The last driven piece on a little finger grips its second segment and bends it about the middle joint. That joint's axis is the datum, with x forward along the finger and y up. Two links, side by side on the little-finger side of the mid-plane, hold the piece by 3 mm pins at (11.1, 20.7) and (22.3, 41.4). They take 5.1 mm of the pins' 10 mm shoulders, and 0.2 mm stays free. On the thumb side a moving bar, 7.6 mm wide, lies behind the line through the pins and parallel to it; with the finger straight, its edge comes within 3.85 mm of that line. The finger's last joint is 14 mm wide and must pass through when the device is put on. The middle joint bends by 82°, and its flesh folds underneath. The neighbouring finger's ring stands 13 mm from this finger's axis. In use the finger is pressed with 5 N, and against a locked joint the drive can reach 0.66 N m. It touches dry skin. One is made to measure for each of 20 wearers a year.

Fit comes first: the bore is 15 mm, 1 mm more than the joint that passes it. Each wearer needs another size, so the cuff is filament-printed, in PLA for a stiff upright.

The ring lies from x 10 to 28. Underneath, its rear edge is swept forward to x 17, which leaves the folding flesh of the middle joint its room. The side walls are 1 mm thick, so the ring is 17 mm wide and stays 4.5 mm from its neighbour. Top and bottom have 1.6 mm.

A saddle rises to 5.6 mm below the lower pin and carries one upright, 4.7 mm thick, as the pins' shoulders allow. The upright is a triangle with a window, broad at the saddle. It widens only forward: behind the line through the pins it keeps to 3.3 mm, and clears the moving bar by 0.55 mm. Even a plain 6.6 mm bar would bear 660 N mm on 31 mm³, or 21 MPa, against PLA's 45. Both holes are reamed to 3.03 mm, with a lead-in on the screws' side.

CAD program (CadQuery, mm):

```python
"""Little front cuff, about the axis of the middle joint.

x points back to the wrist, against the brief's x; y points up, and z toward the thumb.
The linkage has one stage at the knuckle and a second at the middle joint, which a coupler drives from the first. This cuff ends the second.
"""

import math
import cadquery as cq

PITCH = 23.5                    # between the holes of a bar
BAR_W = 6.6
BAR_T = 4.7
EDGE = 0.3                      # lead-in of a pin hole
THRUST_T = 0.4
NEAR = THRUST_T / 2             # inner face of a layer
FACE = NEAR + BAR_T             # outer face of a layer
PIVOT_D = 3.03                  # reamed H7 in both layers and greased: 0.03 to 0.065 of play
MCP_UPRIGHT = 88.5              # fixed upright of the knuckle's stage, degrees from +x
OPEN = 19                       # fixed to moving upright with the finger straight; at 17.6 the bars meet
DROOP = 7
TAIL = (14, 160.5)
COUPLED_LUG_R = 12
COUPLER_L = 27.5


class Finger:
    def __init__(self, phalanx, bore, heel, front_bore, front_ring, lug):
        self.phalanx, self.bore, self.heel = phalanx, bore, heel
        self.front_bore, self.front_ring, self.lug = front_bore, front_ring, lug


HAND = {"index": Finger(41, 20, -22, 17.6, (-33.5, -11), -64), "middle": Finger(44, 20.5, -22.5, 18, (-35, -11), -60),
        "ring": Finger(42.5, 19.5, -22.5, 17, (-33.5, -11), -62), "little": Finger(33, 17, -16, 15, (-28, -10), -71)}
CUFF_WALL, CUFF_SIDE, CUFF_ROUND = 1.6, 1, 0.4  # a ring is thinner at its sides, where its neighbour passes
FRONT_RELIEF = 7
RELIEF_R = 15
SADDLE_DROP = 5.6               # a saddle's top below the cuff's lower pivot
WINDOW_RIM = (3.6, 3)           # of an upright round its window: at the front, and above the saddle


def polar(radius, angle):
    return cq.Vector(radius * math.cos(math.radians(angle)), radius * math.sin(math.radians(angle)), 0)


def bearing(v):
    return math.degrees(math.atan2(v.y, v.x))


def corner_angle(a, b, opposite):
    """The angle between sides a and b of a triangle."""
    return math.degrees(math.acos((a * a + b * b - opposite * opposite) / (2 * a * b)))


def pip_upright(finger):
    """The fixed upright of stage two leans so that the one coupler holds a finger of any length straight."""
    pin = tail_pin(0) - polar(-finger.phalanx, DROOP)
    lug = cq.Vector(2 * PITCH, 0, 0) + polar(COUPLED_LUG_R, OPEN + finger.lug)
    return bearing(pin) + corner_angle(pin.Length, lug.Length, COUPLER_L) - bearing(lug)


def tail_pin(flex):
    return polar(2 * PITCH, MCP_UPRIGHT + OPEN + flex) + polar(TAIL[0], MCP_UPRIGHT + TAIL[1])


def cuff_pivots(fixed, droop=DROOP):
    """Where a cuff hangs on the stage whose fixed upright has that angle, about the stage's remote centre."""
    return [polar(k * PITCH, fixed + OPEN - droop) for k in (1, 2)]


def cuff_ring(bore, front, rear, relief):
    """A ring with round edges about the x axis. The relief sweeps its rear end back by so much from half its height down."""
    high = bore / 2 + CUFF_WALL
    turn = math.atan2(relief, high)
    setback = RELIEF_R * math.tan(turn / 2)
    swept = (
        cq.Workplane("XY")
        .moveTo(rear, high)
        .lineTo(rear, setback)
        .tangentArcPoint((rear - setback * math.sin(turn), -setback * math.cos(turn)), relative=False)
        .lineTo(rear - 1.1 * relief, -1.1 * high)
        .lineTo(rear + relief, -1.1 * high)
        .lineTo(rear + relief, high)
        .close()
        .extrude(high, both=True)
    )
    return (
        cq.Workplane("YZ", origin=(front, 0, 0))
        .ellipse(high, bore / 2 + CUFF_SIDE)
        .circle(bore / 2)
        .extrude(rear - front)
        .cut(swept)
        .edges("not %LINE")
        .fillet(CUFF_ROUND)
    )


def end_cuff(bore, ring, fixed, relief):
    """A ring under a windowed upright, which ends the stage whose fixed upright has that angle."""
    low, high = cuff_pivots(fixed)
    crown, top = bore / 2 + 0.1, low.y - SADDLE_DROP
    foot, back = cq.Vector(ring[0] + 1, top, 0), cq.Vector(ring[1] - 1, crown, 0)
    shoulder = high + polar(BAR_W / 2 - 0.1, bearing(high - foot) + 80)
    armpit = low + polar(BAR_W / 2 - 0.1, -55)

    saddle = (
        cq.Workplane("XY")
        .polyline([(ring[0] + 0.6, crown - 2), (back.x, crown - 2), (back.x, top), (foot.x, top)])
        .close()
        .extrude(FACE, both=True)
        .cut(cq.Workplane("YZ", origin=(ring[0], 0, 0)).circle(crown).extrude(-ring[0]))
    )

    # x gained per unit of height along the upright's front and rear
    lean_front = (shoulder.x - foot.x) / (shoulder.y - foot.y)
    lean_rear = (high.x - low.x) / (high.y - low.y)
    sill = top + WINDOW_RIM[1]
    first = foot.x + lean_front * WINDOW_RIM[1] + WINDOW_RIM[0]
    second = low.x + lean_rear * (sill - low.y) - (BAR_W / 2 + WINDOW_RIM[0])
    rise = (second - first) / (lean_front - lean_rear)
    window = (
        cq.Workplane("XY")
        .polyline([(first, sill), (second, sill), (first + lean_front * rise, sill + rise)])
        .close()
        .extrude(FACE + 1)
        .edges("|Z")
        .fillet(0.6)
    )

    layer = cq.Workplane("XY", origin=(0, 0, NEAR))
    web = layer.polyline([(p.x, p.y) for p in (foot, back, armpit, low, high, shoulder)]).close().extrude(BAR_T)
    upright = (
        layer.pushPoints([((low.x + high.x) / 2, (low.y + high.y) / 2)])
        .slot2D(PITCH + BAR_W, BAR_W, bearing(high - low))
        .extrude(BAR_T)
        .union(web)
        .cut(window)
        .faces(">Z")
        .workplane(origin=(0, 0, 0))
        .pushPoints([(low.x, low.y), (high.x, high.y)])
        .cskHole(PIVOT_D, PIVOT_D + 2 * EDGE, 90)  # the lead-in is where the screw enters; the other rim stays square, and bears
    )
    return saddle.union(cuff_ring(bore, *ring, relief)).union(upright)


finger = HAND["little"]

result = end_cuff(finger.front_bore, finger.front_ring, pip_upright(finger), FRONT_RELIEF)
```
